- Holds and cushions five motor leads where they leave a cast housing. The motor is IP30: a 2.5 mm probe must stay out, but the exit need not be tight against dust or water.
- The leads are 1.7 mm thick and lie in a row at 2 mm pitch, 5.3 mm from the stator's face.
- The notch in the housing's 3 mm wall is a dovetail, 13 mm wide outside and 15 mm inside. It is 7 mm deep from the stator's face, and its sides close by 2° toward the floor.
- The stator is clamped over the notch's open side by screws.
- The leads are threaded through before they are soldered.
- Dry air, up to about 80 °C; the leads must not chafe or slide freely. 20,000 a year.

The stator closes the notch with screw force, and I use that to grip the leads. Drawn free, the block is 7.8 mm long for a 7 mm notch, so clamping squeezes it by 0.8 mm, about a tenth, onto the wires.

It is moulded in NBR rubber. The dovetail outline, 13 to 15 mm wide over 3 mm, keeps it from being pulled out with the leads. Its sides taper by 1.5°, so it goes in from the stator's side.

Five separate 1.7 mm holes at 2 mm pitch would leave only 0.3 mm of rubber between them, which would tear. So a slot 1.2 mm high joins them into one opening with a scalloped edge. Each lead still has its own bed above and below. Between the leads four slits remain, 0.3 mm wide at the narrowest and up to 1.2 mm high before clamping, so the block keeps out a 2.5 mm probe but does not seal against dust or water. The mould opens along the leads, which forms this opening without a loose core.

The model, in CadQuery:

```python
"""Lead grommet. Drawn free: it stands proud of its notch, so the stator squeezes it onto the leads."""

import cadquery as cq

FRAME = 60
DRAFT = 1.5
FRONT_L = 10
STACK_L = 25
BELL_L = 9
STACK_AT = FRONT_L
BELL_AT = STACK_AT + STACK_L
SEAT_FLOOR = 2
LEAD_AT, LEAD_D, LEAD_PITCH, LEADS = 40.3, 1.7, 2, 5
GROMMET_W, GROMMET_FOOT, GROMMET_Y = 13, 15, 27
GROMMET_SQUEEZE = 0.8
HALF = FRAME / 2
LEAD_XS = [((LEADS - 1) / 2 - k) * LEAD_PITCH for k in range(LEADS)]


def grommet_outline(over=0):
    """The dovetail that holds the motor leads' grommet."""
    flare = (GROMMET_FOOT - GROMMET_W) / 2 / (HALF - GROMMET_Y) * over
    foot, top = GROMMET_FOOT / 2 + flare, GROMMET_W / 2 - flare
    return [(-foot, GROMMET_Y - over), (foot, GROMMET_Y - over), (top, HALF + over), (-top, HALF + over)]


leads = (
    cq.Workplane("XZ")
    .pushPoints([(x, LEAD_AT - BELL_AT) for x in LEAD_XS])
    .circle(LEAD_D / 2)
    .extrude(-FRAME)
    .union(
        cq.Workplane("XZ")
        .center(0, LEAD_AT - BELL_AT)
        .rect((LEADS - 1) * LEAD_PITCH, 0.7 * LEAD_D)
        .extrude(-FRAME)
    )
)

grommet = (
    cq.Workplane("XY")
    .workplane(offset=-GROMMET_SQUEEZE)
    .polyline(grommet_outline(over=2))
    .close()
    .extrude(BELL_L - SEAT_FLOOR + GROMMET_SQUEEZE, taper=DRAFT)
    .intersect(
        cq.Workplane("XY")
        .box(FRAME, HALF - GROMMET_Y, 2 * BELL_L)
        .translate((0, (HALF + GROMMET_Y) / 2, 0))
    )
    .cut(leads)
)

result = grommet
```
